This part is the backbone of a small racing quadcopter. It joins four motors, a stack of circuit boards, a cage and a battery. Datum: craft centre, x across, y aft.

- Motors at x ±53, y ±53 mm: 17 mm feet, M2 screws on 9 or 12 mm circles along x and y. Each shaft end needs a 5 mm hole.
- Board stack above: M3 screws on a 30.5 mm square.
- Four cage feet above, covering x 14 to 20 and y 19.5 to 27.5 mm on each side, front and rear. M2 screws from below at x ±18, y ±21.3 and ±25.7.
- Battery below, up to 100 g, held by a 15 mm strap. No screw in the middle may touch it.
- A 2.5 mm cable tie passes at x ±8, y 23.3.
- A landing puts 100 N upward under one motor; no permanent bend.
- Propeller wash must reach 14 mm wide controllers on the arms.
- 2,000 a year.

The landing load decides the section. At the outer cage screw, 44 mm from the motor axis, about 12.6 mm of width is left beside the hole. In 3 mm plate that gives 100 x 44 / 18.9 = 233 N/mm², or about 257 with the countersink taken off. 7075-T6 yields near 500, while 2 mm plate would reach at least 520.

The arms narrow to 10.4 mm, less than the controllers, so air reaches the controllers' edges. They widen again to 20 mm pads under the motors. Each pad has four radial slots, 2.2 mm wide, that take both screw circles.

The plate is routed from sheet with its underside up, so the countersinks are cut in the same set-up. They sink the M3 and M2 heads 0.1 mm below the battery face. The M2 countersinks are 4.6 mm across, to suit the head's 4.4 mm cone: sized from its 3.8 mm rim, they would leave a full-size head 0.2 mm proud toward the battery. Each pair just runs together at the face. Two 16 x 2.5 mm slots take the strap. A 16 mm square window saves about 2 g. Tumbling eases the edges that strap and leads pass.

The part in build123d (millimetres):

```python
"""Base plate."""

import math
from build123d import *

SIDES = (-1, 1)
M2_CLEAR = 2.2
M3_CLEAR = 3.2
DIAGONAL = 150
ARM = DIAGONAL / 2
BASE_T = 3
WAIST_X, WAIST_Y, WAIST_FLAT, WAIST_R = 22, 28, 15.5, 14
ARM_HALF, ARM_ROOT, NECK, NECK_R = 5.2, 58, 63, 5
PAD_HALF, PAD_FROM, PAD_TO, PAD_R = 10, 70, 83.5, 5.5
SEAT_CIRCLES, SEAT_RELIEF = (9, 12), 5  # 9 and 12 mm motor seat
STRAP_X, STRAP_SLOT = 15, (2.5, 16)
BASE_WINDOW, BASE_WINDOW_R = 16, 3
TIE_X, TIE_Y, TIE_SLOT = 8.75, 23.3, (2.5, 4.6)  # for the battery leads' cable tie
STACK_HEAD, FOOT_HEAD, HEAD_SUNK = 6.72, 4.4, 0.1  # cones of the ISO 10642 M3 and ISO 7046 M2 heads, and the depth to sink them
PIVOT_Y = -23.5
FOOT_SCREW_X = 18
FOOT_SCREW_PITCH = 4.4
ROTORS = [(135, -1, 76), (225, 1, 42), (45, 1, 69), (315, -1, 58)]
STACK_PITCH = 30.5


def polar(radius, angle):
    return radius * math.cos(math.radians(angle)), radius * math.sin(math.radians(angle))


def outline(corners):
    """A face from corners (x, y) or (x, y, radius)."""
    face = Face(Wire.make_polygon([c[:2] for c in corners]))
    for radius in sorted({c[2] for c in corners if len(c) == 3}):
        vertices = face.vertices()
        face = face.fillet_2d(radius, [min(vertices, key=lambda v: math.dist((v.X, v.Y), c[:2])) for c in corners if c[2:] == (radius,)])
    return face if face.normal_at().Z > 0 else -face


def mirrored(half):
    """The corners of an outline that is symmetric about x = 0."""
    return half + [(-c[0], *c[1:]) for c in reversed(half)]


def on_arm(along, across, *radius):
    """A corner on the arm that points to +x, +y; across is positive toward +y."""
    return ((along - across) / math.sqrt(2), (along + across) / math.sqrt(2), *radius)


def base_outline():
    quarter = [(WAIST_X, WAIST_X - ARM_HALF * math.sqrt(2), WAIST_R), on_arm(NECK, -ARM_HALF, NECK_R),
               on_arm(PAD_FROM, -PAD_HALF, PAD_R), on_arm(PAD_TO, -PAD_HALF, PAD_R), on_arm(PAD_TO, PAD_HALF, PAD_R),
               on_arm(PAD_FROM, PAD_HALF, PAD_R), on_arm(NECK, ARM_HALF, NECK_R), on_arm(ARM_ROOT, ARM_HALF, WAIST_R),
               (WAIST_FLAT, WAIST_Y, WAIST_R)]
    return outline(mirrored([(x, -y, r) for x, y, r in reversed(quarter)] + quarter))


MOTOR_AXES = [polar(ARM, bearing) for bearing, _, _ in ROTORS]
STACK_HOLES = [(x * STACK_PITCH / 2, y * STACK_PITCH / 2) for x in SIDES for y in SIDES]
FOOT_HOLES = [(x * FOOT_SCREW_X, y * PIVOT_Y + k * FOOT_SCREW_PITCH / 2) for x in SIDES for y in SIDES for k in SIDES]

inner, outer = SEAT_CIRCLES
with BuildPart() as plate:
    with BuildSketch():
        add(base_outline())
        with Locations(*MOTOR_AXES):
            Circle(SEAT_RELIEF / 2, mode=Mode.SUBTRACT)
            with PolarLocations((inner + outer) / 4, 4):
                SlotCenterToCenter((outer - inner) / 2, M2_CLEAR, mode=Mode.SUBTRACT)
        with GridLocations(2 * STRAP_X, 0, 2, 1):
            SlotOverall(STRAP_SLOT[1], STRAP_SLOT[0], rotation=90, mode=Mode.SUBTRACT)
        with Locations(*[(k * TIE_X, TIE_Y) for k in SIDES]):
            SlotOverall(TIE_SLOT[1], TIE_SLOT[0], rotation=90, mode=Mode.SUBTRACT)
        RectangleRounded(BASE_WINDOW, BASE_WINDOW, BASE_WINDOW_R, mode=Mode.SUBTRACT)
    extrude(amount=BASE_T)
    for holes, clear, head in ((STACK_HOLES, M3_CLEAR, STACK_HEAD), (FOOT_HOLES, M2_CLEAR, FOOT_HEAD)):
        with Locations(*[Location((x, y, 0), (180, 0, 0)) for x, y in holes]):
            CounterSinkHole(clear / 2, head / 2 + HEAD_SUNK, counter_sink_angle=90)

result = plate.part
```
